Cleaners take the squeegee off a scrubbing robot every day, without tools. Two hand knobs hold it to a carrier, and each knob needs a post on the squeegee.

- The squeegee's top is 3 mm stainless sheet with an 8.2 mm hole for the post.
- The carrier above is 5 mm thick, with an 8.6 mm slot that is open at one end.
- Between the two lies a 6 mm foam ring that seals the suction. It must be squeezed by a third, however hard the knob is turned.
- The knob has an M8 thread right through its 16 mm height.
- With the knob loosened, the squeegee slides out along the slot.
- Load: about 1 kN from a hard hand on the knob.
- Dirty water and cleaner; 400 a year.

Foam can't set its own squeeze, so the post does it. A collar 18 mm across and 4 mm high stands between the two plates: the carrier lands on it, and the 6 mm ring is left with 4 mm.

Below the collar an 8 mm spigot, 3 mm long, fills the hole in the squeegee's top, where it is welded. That is why I choose 304, the same steel as the sheet. Above the collar the shank rises 17 mm: 5 mm through the carrier and 12 mm into the knob. The M8 thread starts 2 mm below the carrier's upper face, so the knob can always draw down fully.

A hand's 1 kN puts about 30 MPa on the thread's core. Spigot, collar and shank are turned from one bar, and the chamfered tip helps the knob start.

The model, in CadQuery:

```python
"""Squeegee stud."""

import cadquery as cq

SQUEEGEE_Z = 49
SQUEEGEE_T = 3
CARRIER_T = 5
CARRIER_GAP = 4

SQUEEGEE_TOP = SQUEEGEE_Z + SQUEEGEE_T
CARRIER_Z = SQUEEGEE_TOP + CARRIER_GAP
CARRIER_TOP = CARRIER_Z + CARRIER_T
STUD_TOP = CARRIER_TOP + 12

collar = (
    cq.Workplane("XY", origin=(0, 0, SQUEEGEE_TOP))
    .circle(9)
    .extrude(CARRIER_GAP)
    .faces(">Z")
    .edges()
    .chamfer(0.8)
)

result = (
    cq.Workplane("XY", origin=(0, 0, SQUEEGEE_Z))
    .circle(4)
    .extrude(STUD_TOP - SQUEEGEE_Z)
    .faces("<Z")
    .edges()
    .chamfer(0.5)
    .faces(">Z")
    .edges()
    .chamfer(0.8)
    .union(collar)
)
```
